A therapy glove is held on the hand partly by a strap through the web between thumb and index finger. Put the datum where the strap leaves the back of the hand at the web; x points out of the hand along its course, y toward the fingertips. The back and palm of the glove are loop-faced and 40 mm apart. On the back it should grip near (-32, -45). On the palm it should grip about 97 mm behind the datum and 6 mm toward the wrist, where the surface has turned away by 25 degrees from 84 mm on; the line of that turn leans 12 degrees from y, its fingertip end toward the web. Each grip is a hook tape, 16 by 13. A pad 36 long, with a flat 20 wide for the strap, is sewn round it where it crosses from web to palm. When the glove opens the hand, five drives pull it forward with 9.5 N each; take a third of that here. 30,000 a year.

A third of 5 × 9.5 N is 16 N, which is little for cloth, so comfort in the web sets the shape. I use 1.5 mm laminate, die-cut in one piece about 200 mm long. Just past the web it narrows to about 11 mm, which keeps it clear of thumb and index finger; the stress there is 16/(11 × 1.5) = 1 MPa. It turns through 153 degrees at a 9.5 mm radius, slants across, and lies down on the palm through the last 27 degrees, so there is no sharp crease against the skin. Under the pad it stays below 20 mm wide. The end on the back is cut at an angle toward the wrist to reach its grip without twisting. Both ends are wider than the hook tape, with rounded corners that do not lift.

The model, in CadQuery:

```python
"""Wide strap."""

import math
import cadquery as cq

NEOPRENE_T = 2
LAMINATE_T = 1.5
PATCH_T = 0.5
HAND_T, LAP = 37, 1  # the glove closes on the palm with two flaps: 37 from its back to the inner one's face, 1 of hook tape between them; the outer one's neoprene makes it 40
LITTLE_SPREAD = 18


def sin(degrees):
    return math.sin(math.radians(degrees))


def cos(degrees):
    return math.cos(math.radians(degrees))


def outline(corners):
    """A sketch through corners (x, y) or (x, y, radius)."""
    points = [c[:2] for c in corners]
    sketch = cq.Sketch().polygon(points + points[:1])
    for x, y, radius in (c for c in corners if len(c) == 3):
        sketch = sketch.reset().vertices(cq.selectors.NearestToPointSelector((x, y, 0))).fillet(radius)
    return sketch.reset()


class Bend:
    def __init__(self, start, way, length, angle, radius):
        self.start, self.way, self.length, self.angle, self.radius = start, way, length, angle, radius


def wing(at, heading, t, *legs):
    """The bends of one flap, from the point at along heading: each leg is (flat run, angle, inside radius)."""
    way, reached, bends = cq.Vector(cos(heading), sin(heading), 0), 0, []
    for run, angle, radius in legs:
        length = math.radians(angle) * (radius + t / 2)
        bends.append(Bend(cq.Vector(*at) + way * (reached + run), way, length, angle, radius))
        reached += run + length
    return bends


def wrap(bend, t, share=1.0):
    """The move that takes the flat blank, so far into the bend, to its wrapped place."""
    centre = bend.start + cq.Vector(0, 0, t + bend.radius)
    turn = cq.Location(cq.Vector(0, 0, 0), bend.way.cross(cq.Vector(0, 0, 1)), bend.angle * share)
    return cq.Location(centre) * turn * cq.Location(centre * -1 - bend.way * (bend.length * share))


def beyond(bend, near, far, reach=400):
    plane = cq.Plane(origin=bend.start + bend.way * near, xDir=bend.way, normal=cq.Vector(0, 0, 1))
    return cq.Workplane(plane).box(far - near, 2 * reach, 20, centered=(False, True, True))


def over_web(height, first, r1, r2):
    """Legs that take a strap from the back of the hand, round through first degrees, down onto the palm."""
    rise = height - (r1 + LAMINATE_T) * (1 - cos(first)) - (r2 + LAMINATE_T) * (1 + cos(first))
    return (0, first, r1), (rise / sin(first), 180 - first, r2)


PALM_FACE = HAND_T + LAP + NEOPRENE_T
STRAP_BACK = PATCH_T + LAMINATE_T
WIDE_STRAP = [
    (-45, -50, 4), (-35, -60, 4), (-23, -47, 20), (-2, -21, 5), (30, -9), (72, -9), (84, -13, 10), (155, -23, 8), (158, -2, 6), (133, 8, 40), (84, 12, 10), (72, 9),
    (48, 7), (30, 2), (-2, -2, 5), (-33, -36, 20)]
bends = (wing((0, 0), 0, LAMINATE_T, *over_web(PALM_FACE + 2 * STRAP_BACK, 153, 9.5, 12))
         + wing((121.7, 0), 30 - LITTLE_SPREAD, LAMINATE_T, (0, 25, 6)))

t = LAMINATE_T
blank = cq.Workplane("XY").placeSketch(outline(WIDE_STRAP)).extrude(t)
underside = blank.faces("<Z").val()
up = cq.Vector(0, 0, t)

piece = blank.cut(beyond(bends[0], 0, 400))
place = cq.Location()
for bend, following in zip(bends, [*bends[1:], None]):
    side, count, sections = bend.way.cross(cq.Vector(0, 0, 1)), 8 * math.ceil(bend.length / 10), []
    for share in (k / count for k in range(count + 1)):
        middle = bend.start + bend.way * (bend.length * share)
        across = underside.intersect(cq.Edge.makeLine(middle - side * 400, middle + side * 400))
        ends = sorted((v.Center() for v in across.Vertices()), key=lambda p: p.dot(side))
        a, b = ends[0], ends[-1]
        section = cq.Wire.makePolygon([a, b, b + up, a + up], close=True)
        sections.append(section.moved(place * wrap(bend, t, share)))
    for k in range(0, count, 8):
        piece = piece.union(cq.Solid.makeLoft(sections[k:k + 9]))
    place = place * wrap(bend, t)
    flat = blank.cut(beyond(bend, -400, bend.length))
    if following:
        flat = flat.cut(beyond(following, 0, 400))
    piece = piece.union(cq.Workplane(obj=flat.val().moved(place)))

result = piece
```
